A robot's elbow is driven by a belt in the upper arm, while its motor sits behind the shoulder. This shaft joins the two through the hollow shoulder.

Positions are from the rear face of the front bearing, forward positive:

- Front bearing: 15 mm bore, 0 to 7 mm.
- Then a spacer to 12.5 mm, and a belt pulley to 35.5 mm, with a 15 mm bore and a 5 mm keyway. A cap in front must clamp all three.
- Rear bearing: 17 mm bore, −45 to −38 mm. It stays behind when the arm is drawn off forwards with the shaft.
- A fixed sleeve of 18 mm bore surrounds the shaft from −190 to −50 mm.
- Coupling hub: 14 mm bore, 5 mm keyway, −224 to −204 mm.
- Torque is 13 N m at peak, reversing. The belt pulls with 600 N.
- Wind-up shows at the gripper, so the shaft should be stiff.
- 150 a year.

Stiffness decides the diameter. The fixed sleeve allows 18 mm, so I use 17 mm, which also fits the rear bearing. Over the 200 mm between coupling and front bearing, 13 N m twists it by 0.23°. A 14 mm shaft would twist more than twice as far.

Stress is low: 24 MPa in torsion at the 14 mm end, and 600 N × 20.5 mm / 331 mm³ = 37 MPa in bending at the front bearing. I choose 42CrMo4 for the reversing load at the keyways, turned and then ground.

The 17 mm length has one diameter throughout, because it must slide through the rear bearing when the arm comes off. The coupling's key has to be taken out first: it reaches a radius of 9 mm, and the bearing's bore only 8.5 mm. At the front it steps down to 15 mm, and the front bearing seats on that step. A grinding wheel cannot leave a sharp corner there, and the bearing's own corner may be rounded by only 0.3 mm, so a larger radius on the shaft would hold it off the step. The 15 mm seat therefore has a relief groove against the step, 2 mm wide and 0.2 mm deep, which leaves 5 mm of seat under the bearing. Bending is 40 MPa in the groove, which is still low.

The shaft ends 0.5 mm short of the pulley's face. An M6 screw in its end can therefore draw the cap on to pulley, spacer and bearing. The front keyway is open at the end.

CAD program (build123d, mm):

```python
"""Inner shaft, along x with forward positive. The front bearing's rear face, from which the brief measures, is at x = 3."""

import functools
import math
from dataclasses import dataclass
from build123d import *

X = Vector(1, 0, 0)
DRIVE_SHAFT = 14
KEY_W = 5
KEY_L = 20
KEY_SEAT = 3
COUPLING_X = -255
COUPLING_L = 54
COUPLING_HUB = 20
LINK_FACE = 43
METRIC = {3: (0.5, 2.5, 3.4, 6.5, 5.5, 2.5), 4: (0.7, 3.3, 4.5, 8, 7, 3), 5: (0.8, 4.2, 5.5, 10, 8.5, 4), 6: (1, 5, 6.6, 11, 10, 5),
          8: (1.25, 6.8, 9, 15, 13, 6), 10: (1.5, 8.5, 11, 18, 16, 8), 12: (1.75, 10.2, 13.5, 20, 18, 10)}
CAP, SUNK, BUTTON, GRUB = "ISO4762", "ISO10642", "ISO7380", "ISO4026"
SUNK_HEAD = 2.24
DRILL_POINT = 140


def arm(r, angle, centre=(0, 0)):
    return centre[0] + r * math.cos(math.radians(angle)), centre[1] + r * math.sin(math.radians(angle))


def facing(spot, way):
    return Plane(origin=spot, z_dir=way).location


def spun(profile, axis=Axis.X):
    """A solid of revolution from (place along the axis, diameter) corners."""
    corners = [(a, d / 2, 0) if axis == Axis.X else (d / 2, 0, a) for a, d in profile]
    return Solid.revolve(Face(Wire.make_polygon(corners)), 360, axis)


def sink(spots, way, profile):
    """Cuts a round hole at each spot: (depth, diameter) corners from the mouth inward."""
    with Locations(*[facing(s, way) for s in spots]):
        add(spun([(profile[0][0], 0), *profile] + [(profile[-1][0], 0)] * (profile[-1][1] > 0), Axis.Z), mode=Mode.SUBTRACT)


def drill(spots, way, d, depth):
    sink(spots, way, [(0, d), (depth, d)])


def point_of(d, angle=DRILL_POINT):
    return d / 2 / math.tan(math.radians(angle / 2))


def tap(spots, way, m, depth, pitch=None):
    """A blind tapped hole, drilled three pitches deeper."""
    core, deep = m - pitch if pitch else METRIC[m][1], depth + 3 * (pitch or METRIC[m][0])
    sink(spots, way, [(0, m), (depth, m), (depth, core), (deep, core), (deep + point_of(core), 0)])


@dataclass
class Screws:
    """A row of like screws: spots on the outer face, the way they point, the thickness that they pass, and whether the heads are let in."""
    kind: str
    m: int
    length: int
    spots: list
    way: Vector
    grip: float
    let_in: bool = False

    @property
    def deep(self):
        return (self.m + 0.5) * self.let_in

    @property
    def thread_depth(self):
        return math.ceil(self.deep + self.length - self.grip + 1.5 * METRIC[self.m][0])

    def at(self, depth):
        return [Vector(s) + self.way * depth for s in self.spots]

    def clear(self, through=None):
        hole, bore, head = METRIC[self.m][2], METRIC[self.m][3], SUNK_HEAD * self.m
        mouth = [(0, head), ((head - hole) / 2, hole)] if self.kind == SUNK else [(0, bore), (self.deep, bore), (self.deep, hole)] if self.let_in else [(0, hole)]
        sink(self.spots, self.way, mouth + [(through or self.grip, hole)])

    def thread(self, through=None):
        if through:
            drill(self.at(self.grip), self.way, self.m, through)
        else:
            tap(self.at(self.grip), self.way, self.m, self.thread_depth)

    def copies(self, frame=Pos()):
        return [frame * facing(s, -self.way) * make_screw(self.kind, self.m, self.length) for s in self.at(self.deep)]

    def bought(self):
        return {"bought": f"{self.kind} M{self.m}x{self.length}", "finish": "blackened steel"}


CAP_SCREW = Screws(SUNK, 6, 20, [(LINK_FACE, 0, 0)], -X, 5)


def key_seat(x0, x1, shaft):
    """A keyway on the +y side of a shaft along x."""
    with BuildSketch(Plane.XZ.offset(KEY_SEAT - shaft / 2)) as slot:
        with Locations(((x0 + x1) / 2, 0)):
            SlotOverall(x1 - x0, KEY_W)
    extrude(slot.sketch, amount=-KEY_W, mode=Mode.SUBTRACT)


FLANGE_BEARING_X = 3
RELIEF_W, RELIEF_DEEP = 2, 0.2  # the grinding wheel runs out here, so that the front bearing meets the step
SHAFT_X = (COUPLING_X + COUPLING_L - COUPLING_HUB, COUPLING_X + COUPLING_L + 4, FLANGE_BEARING_X, LINK_FACE - CAP_SCREW.grip)
SHAFT_PROFILE = [(SHAFT_X[0], 0), (SHAFT_X[0], DRIVE_SHAFT - 1), (SHAFT_X[0] + 0.5, DRIVE_SHAFT), (SHAFT_X[1], DRIVE_SHAFT), (SHAFT_X[1] + 1.5, 17), (SHAFT_X[2], 17), (SHAFT_X[2], 15 - 2 * RELIEF_DEEP), (SHAFT_X[2] + RELIEF_W - RELIEF_DEEP, 15 - 2 * RELIEF_DEEP), (SHAFT_X[2] + RELIEF_W, 15), (SHAFT_X[3] - 0.5, 15), (SHAFT_X[3], 14), (SHAFT_X[3], 0)]
SHAFT_KEYS = (SHAFT_X[0] + 2, SHAFT_X[3] - KEY_L)


def hexagon(x0, x1, flats, plane=Plane.YZ):
    return Solid.extrude(plane.offset(x0) * Face(Wire.make_polygon([arm(flats / math.sqrt(3), a) for a in range(0, 360, 60)])), plane.z_dir * (x1 - x0))


@functools.cache
def make_screw(kind, m, length):
    pitch, head, key = METRIC[m][0], METRIC[m][4], METRIC[m][5]
    shank = [(-length, 0), (-length, m - 1.2 * pitch), (0.6 * pitch - length, m)]
    top, key, crown = {CAP: (m, key, [(0, m), (0, head), (0.9 * m, head), (m, head - 0.2 * m)]),
                       SUNK: (0, 0.62 * m, [(-(SUNK_HEAD - 1) * m / 2, m), (0, SUNK_HEAD * m)]),
                       BUTTON: (0.55 * m, 0.62 * m, [(0, m), (0, 1.9 * m), (0.08 * m, 1.9 * m), (0.3 * m, 1.6 * m), (0.47 * m, 1.15 * m), (0.55 * m, 0.78 * m)]),
                       GRUB: (0, m / 2, [(0, m)])}[kind]
    with BuildPart() as screw:
        add(spun([*shank, *crown, (top, 0)], Axis.Z))
        add(hexagon(top - (0.5 if kind in (CAP, GRUB) else 0.4) * m, top, key, Plane.XY), mode=Mode.SUBTRACT)
    return screw.part


with BuildPart() as shaft:
    add(spun(SHAFT_PROFILE))
    key_seat(SHAFT_KEYS[0], SHAFT_KEYS[0] + KEY_L, DRIVE_SHAFT)
    key_seat(SHAFT_KEYS[1], SHAFT_X[3] + KEY_W, 15)  # open at the end: the key follows the shaft in
    CAP_SCREW.thread()

result = shaft.part
```
